Holds a 30 W servo motor in the side wall of a robot's forearm and lets its toothed belt be tensioned. Datum: the motor's axis; x is the belt's direction.

- Motor: 25 mm square, with a centring pilot 20 mm across and 2 mm high. Two M3 threads on a 28 mm circle at 45° and 225°, in a flange 5 mm thick.
- Forearm wall: a window 29 mm along x and 28 mm high, which the motor's body passes. M3 threads lie 19 mm above and below the axis.
- Belt take-up: 1.5 mm each way along x.
- Belt pull: up to 45 N, 12 mm out from the motor's flange.
- Under a cover, dry.
- 150 a year.

The plate has to bridge the window and slide. I make it 27 mm along the belt and 50 mm high, so it lands on 11 mm of wall above and below the window. Two 3.4 mm slots with 3 mm of travel sit over the wall's threads and give the 1.5 mm each way. The motor's body then still clears the window by 0.5 mm.

The pilot hole is 20.2 mm. It needs no close fit, because the slots set the motor's place anyway. So the laser cuts everything in one pass and nothing is milled.

The sheet is 2 mm DC01, as thick as the pilot is high, so the pilot ends flush. A 6 mm screw then has 4 mm of thread in the motor's flange. Two M3 screws clamped at about 1 kN each hold roughly 300 N by friction, well over the 45 N pull. Zinc plating protects the cut edges.

The part in CadQuery (millimetres):

```python
"""Bend motor plate."""

import cadquery as cq

CLEAR = {3: 3.4, 4: 4.5, 5: 5.5, 6: 6.6, 8: 9}

WRIST_MOTOR_PILOT = (20, 2)  # diameter, height
WRIST_MOTOR_PCD = 28
TENSION = 4
BEND_PLATE, BEND_PLATE_SLOTS = (27, 50, 2), [(0, -19), (0, 19)]

length, width, t = BEND_PLATE
plate = (
    cq.Workplane("XY")
    .box(length, width, t, centered=(True, True, False))
    .edges("|Z")
    .fillet(2)
    .faces(">Z")
    .workplane(origin=(0, 0, t))
    .hole(WRIST_MOTOR_PILOT[0] + 0.2)
    .faces(">Z")
    .workplane(origin=(0, 0, t))
    .polarArray(WRIST_MOTOR_PCD / 2, 45, 360, 2)
    .hole(CLEAR[3])
    .faces(">Z")
    .workplane(origin=(0, 0, t))
    .pushPoints(BEND_PLATE_SLOTS)
    .slot2D(TENSION - 1 + CLEAR[3], CLEAR[3])
    .cutThruAll()
)

result = plate
```
